An adjuster hangs below the padded yoke of a shoulder harness, on the side away from the wearer's back, and this part holds it there. Measured from the yoke's lower edge, the yoke is 49 mm high in the middle, with binding over the first and last 6 mm, and its outer face is curved on a radius of about 104 mm; the adjuster's upper bar, 3.2 mm thick in a slot 21 mm wide, lies 30.5 mm below the edge and must be free to swivel. A strap pulls down on it with about 40 N, and 1,500 are wanted a year.

The slot asks for 20 mm webbing, and polyester 1 mm thick carries 40 N at 2 MPa. It bends round the bar and lets the adjuster swivel without any hinge.

The upper end lies on the yoke over about 40 mm and follows its curve. It stops about 3 mm short of the upper binding, so the stitches go through flat cloth. That is nearly all the height there is, and it gives room for a box stitch.

From there the tab drops to the bar, goes round it and comes back up on its own outer side for nearly 29 mm, where the two layers are sewn together. The loop's mid-line radius is 2.2 mm, which leaves 0.1 mm round the bar.

The cut length is about 115 mm. Hot-cutting from the roll seals both ends.

The part in CadQuery (millimetres):

```python
"""Yoke tab. The origin lies in the middle of the webbing, 4.5 mm above the yoke's lower edge; X runs down, Z away from the wearer."""

import math
import cadquery as cq

SHOULDER_BLADE_R = 100
LINING_T, PADDING_T = 1, 5
HARNESS_H = PADDING_T / 2 + LINING_T  # from the middle of the padding to either face
WEB_W, WEB_T, LAY = 20, 1, 0.05  # belt webbing, and the air between two layers of one strap
LOOP_R, STEP_ANGLE, STEP_R, STEP_LEAD = 2.2, 40, 1.6, 1.2
LOCK_BARS = 7
LINK_LOCK_AT = 42
LINK_LAP = 19


def sin(degrees):
    return math.sin(math.radians(degrees))


def cos(degrees):
    return math.cos(math.radians(degrees))


class Fold:
    """A rolled fold in cloth. A positive angle folds toward +Z of the flat."""

    def __init__(self, angle, radius):
        self.angle, self.radius = angle, radius


ON_CLOTH = HARNESS_H + WEB_T / 2  # webbing that is stitched down on the harness; where it crosses the binding, it presses that into the padding
LAP_FLAT, LAP_R = 2, SHOULDER_BLADE_R + ON_CLOTH
YOKE_DROP = LINK_LOCK_AT - LOCK_BARS

# round the bar, then down onto the first layer and back along it to the lap
off = WEB_T + LAY
slope = (2 * LOOP_R - off - 2 * STEP_R * (1 - cos(STEP_ANGLE))) / sin(STEP_ANGLE)
step_run = STEP_LEAD + 2 * STEP_R * sin(STEP_ANGLE) + slope * cos(STEP_ANGLE)
path = [
    LAP_FLAT, Fold(-LINK_LAP, LAP_R), YOKE_DROP,
    Fold(180, LOOP_R), STEP_LEAD, Fold(STEP_ANGLE, STEP_R), slope, Fold(-STEP_ANGLE, STEP_R), YOKE_DROP - step_run,
]

# the middle of the webbing: x, z and heading at the start, the middle and the end of each step
x = -LAP_R * sin(LINK_LAP) - LAP_FLAT * cos(LINK_LAP)
z = -LAP_R * (1 - cos(LINK_LAP)) - LAP_FLAT * sin(LINK_LAP)
heading = LINK_LAP
way = [(x, z, heading)]
for step in path:
    for _ in range(2):
        if isinstance(step, Fold):
            r = math.copysign(step.radius, step.angle)
            turned = heading + step.angle / 2
            x += r * (sin(turned) - sin(heading))
            z += r * (cos(heading) - cos(turned))
            heading = turned
        else:
            x += step / 2 * cos(heading)
            z += step / 2 * sin(heading)
        way.append((x, z, heading))


def face_points(h):
    """The way's points, h above the middle of the webbing."""
    return [(x - h * sin(a), z + h * cos(a)) for x, z, a in way]


def trace(outline, points, steps):
    """Draws one face of the webbing, from the first of the points to the last."""
    for step, middle, end in zip(steps, points[1::2], points[2::2]):
        outline = outline.threePointArc(middle, end) if isinstance(step, Fold) else outline.lineTo(*end)
    return outline


low = face_points(-WEB_T / 2)
high = face_points(WEB_T / 2)[::-1]

outline = trace(cq.Workplane("XZ").moveTo(*low[0]), low, path)
outline = trace(outline.lineTo(*high[0]), high, path[::-1])
result = outline.close().extrude(WEB_W / 2, both=True)
```
